We need the large gear that turns the input sleeve of a robot's base reducer. It also sets the height of the bearing above it.

Measure from the sleeve's Ø132 shoulder. The seat above it is Ø120.01, with a key 10 mm wide standing 3 mm proud from 0.5 to 21.5 mm. A 120 x 150 x 16 bearing follows on the same seat, and its inner ring must start at 26 mm. The bearing's outer ring sits in a fixed boss of Ø180, whose face is at 27 mm. Farther out there is room up to 45 mm, inside Ø370, but for three screw bosses that come down to 32 mm outside Ø320.

The mating pinion has 31 teeth of module 2.5, 20°, hardened, each thinned by 0.1 mm. Its teeth lie from 0 to 24 mm, at 180 mm centre distance, which may vary by 0.1. Peak torque on this gear is 183 N m, in both directions, and it turns at up to 1020 rpm in grease. Quantity: 400 a year.

The centre distance fixes the tooth count: 2 x 180 / 2.5 - 31 = 113. At 183 N m the tooth force is 183 / 0.141 = 1.3 kN. A 22 mm face keeps root stress near 1300 / (22 x 2.5 x 0.45) = 53 MPa, and stays within the pinion's 24 mm.

The gear is 16MnCr5, turned, broached, hobbed and case hardened, with only the bore ground afterwards. The flanks run as hardened, so the teeth are thinned by 0.1 mm to leave room for distortion and centre error.

The torque reverses, so the key mustn't rattle. The bore is 0.07 mm under the seat and goes on warm; 100 °C of heating opens it by about 0.14 mm. The key is then a back-up. A Ø134 hub, 4 mm high, carries the bearing's inner ring at 26 mm and keeps the wide rim 5 mm below the fixed boss.

CAD program (build123d, mm):

```python
"""J1 wheel."""

import math
from collections import namedtuple
from build123d import *

def level(z):
    """Sketch plane with x, y."""
    return Plane.XY.offset(z)


def polar(radius, angle):
    return radius * math.cos(math.radians(angle)), radius * math.sin(math.radians(angle))


def oblong(u0, u1, v0, v1, radius=0):
    return ((u0, v0, radius), (u1, v0, radius), (u1, v1, radius), (u0, v1, radius))


JOURNAL = 0.01  # k5 to m5, on the seats of bearings and pressed gears
PRESS = {12: 0.025, 32: 0.02, 60: 0.03, 80: 0.06, 120: 0.07}  # interference of a gear, by shaft; it goes on warm, and no bearing takes the force
Key = namedtuple("Key", "width sunk proud")
KEYS = {12: Key(4, 2.5, 1.5), 19: Key(6, 3.5, 2.5), 24: Key(8, 4, 3), 30: Key(8, 3, 2), 32: Key(8, 3, 2), 35: Key(10, 5, 3),
        60: Key(8, 3, 2), 80: Key(8, 4, 3), 120: Key(10, 5, 3)}  # DIN 6885 sections, by shaft; the hollow shafts take low ones
Pair = namedtuple("Pair", "module pinion wheel width start bore hub toward")
PAIRS = {1: Pair(2.5, 31, 113, 22, 150, 120, 4, 195), 3: Pair(2, 25, 83, 16, 70, 80, 2, 190),
         4: Pair(1.5, 25, 68, 12, 130, 60, 0, -239), 5: Pair(1.5, 26, 62, 12, 147, 30, 14, -50), 6: Pair(1.5, 32, 56, 12, 163, 12, 6, -150)}
WHEEL_HUBS = {1: 134, 3: 92, 5: 44, 6: 24}
NUT_RECESS = (60, 7.25)
BACKLASH = 0.1


def shrunk(corners, by):
    """An anticlockwise outline with each side moved in."""
    points, moved = [Vector(c[0], c[1]) for c in corners], []
    for k, corner in enumerate(corners):
        a, b = (points[k] - points[k - 1]).normalized(), (points[(k + 1) % len(points)] - points[k]).normalized()
        p = points[k] + Vector(-a.Y - b.Y, a.X + b.X) * (by / (1 + a.dot(b)))
        moved.append((p.X, p.Y, max(corner[2] - by * math.copysign(1, a.cross(b).Z), 3) if corner[2] else 0))
    return tuple(moved)


def outline(plane, corners, inset=0):
    """A sketch from corners (u, v) or (u, v, radius)."""
    corners = shrunk(corners, inset) if inset else corners
    points, bends = [Vector(c[0], c[1]) for c in corners], []
    for k, (p, corner) in enumerate(zip(points, corners)):
        radius = corner[2] if len(corner) > 2 else 0
        if not radius:
            bends.append((p,))
            continue
        a, b = (points[k - 1] - p).normalized(), (points[(k + 1) % len(points)] - p).normalized()
        half = math.acos(a.dot(b)) / 2
        bends.append((p + a * (radius / math.tan(half)), p + (a + b).normalized() * (radius / math.sin(half) - radius), p + b * (radius / math.tan(half))))
    edges = []
    for bend, following in zip(bends, bends[1:] + bends[:1]):
        edges += [Edge.make_three_point_arc(*bend)] if len(bend) > 1 else []
        edges.append(Edge.make_line(bend[-1], following[0]))
    return plane.location * Face(Wire(edges))


def revolved(profile, plane=Plane.XY, mode=Mode.ADD):
    """Revolves corners (diameter, height[, radius]) about the plane's normal."""
    through_axis = Plane(plane.origin, x_dir=plane.x_dir, z_dir=-plane.y_dir)
    revolve(outline(through_axis, [(d / 2, *rest) for d, *rest in profile]), Axis(plane.origin, plane.z_dir), mode=mode)


def disc(diameter, start, end, plane=Plane.XY, at=(0, 0), mode=Mode.ADD):
    """A round boss or bore along the plane's normal."""
    extrude(plane.location * Pos(*at, start) * Face(Wire.make_circle(diameter / 2)), end - start, dir=plane.z_dir, mode=mode)


def prism(corners, start, end, mode=Mode.ADD, inset=0):
    """Extrudes an outline from one sketch plane to another."""
    way = end.origin - start.origin
    extrude(outline(start, corners, inset), way.length, dir=way.normalized(), mode=mode)


def tooth_half_angle(module, teeth, radius, thinning):
    """Half the angle that an involute tooth of 20 degrees spans at a radius, in degrees."""
    pressure, pitch = math.radians(20), module * teeth / 2
    roll = math.acos(min(pitch * math.cos(pressure) / radius, 1))
    return math.degrees((math.pi / 2 - thinning / module) / teeth + math.tan(pressure) - pressure - math.tan(roll) + roll)


def spur_outline(module, teeth, z, thinning=BACKLASH, addendum=1):
    pitch = module * teeth / 2
    root, tip = pitch - 1.25 * module, pitch + addendum * module
    foot = max(pitch * math.cos(math.radians(20)), root)
    radii = (foot, (foot + tip) / 2, tip)
    edges = []
    for k in range(teeth):
        def at(radius, flank, tooth=k):
            return Vector(*polar(radius, 360 * tooth / teeth + flank * tooth_half_angle(module, teeth, radius, thinning)), z)
        edges += [Edge.make_line(at(root, -1), at(foot, -1))] if foot > root else []
        edges += [Edge.make_three_point_arc(*(at(r, -1) for r in radii)), Edge.make_line(at(tip, -1), at(tip, 1)), Edge.make_three_point_arc(*(at(r, 1) for r in radii[::-1]))]
        edges += [Edge.make_line(at(foot, 1), at(root, 1))] if foot > root else []
        edges.append(Edge.make_line(at(root, 1), at(root, -1, k + 1)))
    return Face(Wire(edges))


def keyway_reach(shaft):
    return shaft / 2 + KEYS[shaft].proud + 0.2


def keyway(shaft, start, end):
    half = KEYS[shaft].width / 2
    prism(oblong(0, keyway_reach(shaft), -half, half), level(start), level(end), Mode.SUBTRACT)


def bored(outside, bore):
    """A gear blank: its outside from bottom to top, and a bore with a lead-in at both ends."""
    bottom, top = outside[0][1], outside[-1][1]
    return (*outside, (bore + 1, top), (bore, top - 0.5), (bore, bottom + 0.5), (bore + 1, bottom))


def tight_on(shaft):
    return round(shaft + JOURNAL - PRESS[shaft], 3)


def wheel_profile(axis):
    pair, hub = PAIRS[axis], WHEEL_HUBS.get(axis)
    rim = tuple((pair.module * (pair.wheel + 2), z) for z in (0, pair.width))
    if axis == 5:
        return bored(((hub, -pair.hub), (hub, 0), *rim, (NUT_RECESS[0], pair.width), (NUT_RECESS[0], pair.width - NUT_RECESS[1])), pair.bore)
    return bored((*rim, *(((hub, pair.width), (hub, pair.width + pair.hub)) if hub else ())), tight_on(pair.bore))


def spur_gear(profile, module, teeth, start, end, shaft):
    tip, root = module * (teeth + 2), module * (teeth - 3)
    with BuildPart() as part:
        extrude(spur_outline(module, teeth, start), end - start, dir=(0, 0, 1))
        disc(root, start, end, mode=Mode.SUBTRACT)
        revolved([(root if d == tip else d, z) for d, z in profile])
        keyway(shaft, -20, end + 20)
    return part.part


axis = 1

pair = PAIRS[axis]

result = spur_gear(wheel_profile(axis), pair.module, pair.wheel, 0, pair.width, pair.bore)
```
